This is one of the two long walls of a feed hopper that has to hold 100 kg of dry mash, about 0.5 kg per litre, and empty itself. Heights are from the hopper's floor, widths from its middle.

- The hopper hangs between two truss faces, 250 mm to each side.
- At the bottom it meets a removable trough, 96 mm wide inside, with walls 60 mm high. M6 bolts come in from outside at x = -350, 0 and 350, 48 mm up.
- It stands between two 1.5 mm end walls. Their outer faces are 770 mm apart up to a height of 92, widen to 850 mm at 404, and go straight up from there.
- Mash can bridge a slot of up to 70 mm and needs a steep wall to slide.
- The filling spout is 1,076 mm above the floor.

We need 1,200 a year.

The wall has to lead mash from a wide top to a narrow trough in one smooth piece, so it is a single 1.5 mm steel sheet, laser-cut and folded.

From the top it drops upright at 245 mm from the middle, 5 mm clear of the truss. At a height of 404 it turns in at 60 degrees, and at 63 it turns upright again into a 26 mm lap inside the trough. Two such laps leave a slot of 96 - 3 = 93 mm, wider than mash can bridge.

The rim is at 712 mm, under the spout. The upright part then holds about 127 litres and the sloping part 80, enough for 100 kg. A 20 mm flange folded inward stiffens the free top edge.

The ends of the blank follow the end walls' taper. Three 8.7 mm holes in the lap take press-in M6 nuts, since 1.5 mm of sheet is too thin to tap.

The model, in OpenSCAD:

```openscad
// Hopper side.

$fn = 96;

BEND_R = 2;
// 210 litres, for 100 kg of mash
HOPPER_L = 850;
HOPPER_W = 490;
HOPPER_H = 712;
HOPPER_T = 1.5;
CREASE_H = 404;
WALL_SLOPE = 60;
END_TAPER = 40;
RIM_FLANGE = 20;
SIDE_LAP = 26;
END_NECK = 92;
FLOOR_W = 100;
FLOOR_T = 2;
// the trough comes off downward, for cleaning
FLOOR_BOLT_X = [-350, 0, 350];
FLOOR_BOLT_Z = 48;
NECK_X = HOPPER_L / 2 - END_TAPER;
CLINCH_HOLE = 8.7;  // M6

THROAT_Y = FLOOR_W / 2 - FLOOR_T;
KNEE_H = CREASE_H - (HOPPER_W / 2 - THROAT_Y) * tan(WALL_SLOPE);
SIDE_LINE = [
    [THROAT_Y, KNEE_H - SIDE_LAP],
    [THROAT_Y, KNEE_H],
    [HOPPER_W / 2, CREASE_H],
    [HOPPER_W / 2, HOPPER_H]
];
END_LINE = [[NECK_X, 0], [NECK_X, END_NECK], [HOPPER_L / 2, CREASE_H]];

function reversed(points) = [for (i = [len(points) - 1:-1:0]) points[i]];

// The points of a right half, followed by those of its mirror image.
function both_sides(half) = concat(half, [for (p = reversed(half)) [-p.x, p.y]]);

function way(a, b) = (b - a) / norm(b - a);
function left(w) = [-w.y, w.x];

// The arc around corner b, at a distance to the left of the line a-b-c.
function bend(a, b, c, distance, thickness, radius) =
    let (
        u = way(a, b),
        w = way(b, c),
        turn = atan2(cross(u, w), u * w),
        side = sign(turn),
        r = side > 0 ? radius + thickness : radius,
        centre = b - u * r * tan(abs(turn) / 2) + left(u) * side * r,
        start = atan2(u.y, u.x),
        steps = ceil($fn * abs(turn) / 360)
    )
    [for (i = [0:steps])
        let (h = start + turn * i / steps)
        centre + (distance - side * r) * [-sin(h), cos(h)]];

// One face of the bent sheet, at a distance to the left of the line.
function face(line, distance, thickness, radius) =
    let (n = len(line) - 1)
    concat(
        [line[0] + distance * left(way(line[0], line[1]))],
        [for (k = [1:n - 1])
            each bend(line[k - 1], line[k], line[k + 1], distance, thickness, radius)],
        [line[n] + distance * left(way(line[n - 1], line[n]))]
    );

// The section of a bent sheet that lies to the left of the line through the points.
module folded(line, thickness, radius) {
    polygon(concat(
        face(line, 0, thickness, radius),
        reversed(face(line, thickness, thickness, radius))
    ));
}

module between_ends() {
    half = [for (p = concat(END_LINE, [[HOPPER_L / 2, HOPPER_H + RIM_FLANGE]]))
        [p.x - HOPPER_T, p.y]];
    rotate([90, 0, 0])
        linear_extrude(2 * HOPPER_W, center = true)
            polygon(both_sides(half));
}

module floor_bolt_holes(d) {
    for (x = FLOOR_BOLT_X)
        translate([x, 0, FLOOR_BOLT_Z])
            rotate([90, 0, 0])
                cylinder(d = d, h = 2 * FLOOR_W, center = true);
}

difference() {
    intersection() {
        rotate([90, 0, 90])
            linear_extrude(HOPPER_L, center = true)
                folded(
                    concat(SIDE_LINE, [[HOPPER_W / 2 - RIM_FLANGE, HOPPER_H]]),
                    HOPPER_T, BEND_R
                );
        between_ends();
    }
    floor_bolt_holes(CLINCH_HOLE);
}
```
